- Cover between a robot joint's motor windings and the friction brake above them, to keep wear dust and loose bits out of the motor.
- Datum: motor axis, on the housing's flat deck; z up.
- Below: windings up to z = −1, in a 76 mm bore.
- Above: a brake washer of 18.5 mm radius turns at z = 2. The 28 mm shaft passes through at up to 3,030 rpm.
- A brake pin with a 10 mm collar moves up and down at radius 45, angle 180°.
- M2 threads in the deck: radius 42 at 90, 155, 205 and 270°, and two at (45, ±11) that also hold a wire guard.
- Three motor leads come out at angle 0 and need a gap 8 mm wide from radius 34 outward.
- No working load; 7,500 a year.

There are 3 mm between the windings and the turning washer. A 1 mm sheet lying on the deck leaves 1 mm on each side, so the cover is a flat blank. At 7,500 a year I stamp it from 5052-H32, holes and outline alike, with no bending.

The disc has a radius of 39 mm. That covers the 76 mm bore, except at the leads' notch, and still clears the pin's collar, which comes in to 40 mm. A full disc out to the screws would foul the collar, so only six tabs reach them. Each tab is 5.6 mm wide round a 2.4 mm hole, which leaves 1.6 mm of metal beside it.

The middle hole is 31 mm, 1.5 mm clear of the shaft all round, and lies wholly under the washer. An 8 mm notch at the edge lets the motor leads out beneath the wire guard.

CAD program (OpenSCAD, mm):

```openscad
// Large end shield.

$fn = 192;

rotor_seat = 28;
stator_r = 38;
bridge_x = 45;
ear_r = 42;
ear_angles = [90, 155, 205, 270];
SHIELD = 1;
BRIDGE_SPAN = 22;
CLEARANCE = 2.4;  // M2
eps = 0.01;

function polar(r, angle) = [r * cos(angle), r * sin(angle)];

ear_spots = [for (a = ear_angles) polar(ear_r, a)];
bridge_spots = [for (y = [-1, 1]) [bridge_x, y * BRIDGE_SPAN / 2]];
spots = concat(ear_spots, bridge_spots);

module arm(spot, width) {
    hull() {
        circle(d = width);
        translate(spot) circle(d = width);
    }
}

module rounded_rectangle(size, r) {
    offset(r = r) square([size.x - 2 * r, size.y - 2 * r], center = true);
}

linear_extrude(SHIELD)
    difference() {
        union() {
            circle(stator_r + 1);
            for (p = spots) arm(p, 5.6);
        }
        translate([stator_r + 2, 0]) rounded_rectangle([12, 8], 1);
        circle(rotor_seat / 2 + 1.5);
        for (p = spots) translate(p) circle(d = CLEARANCE);
    }
```
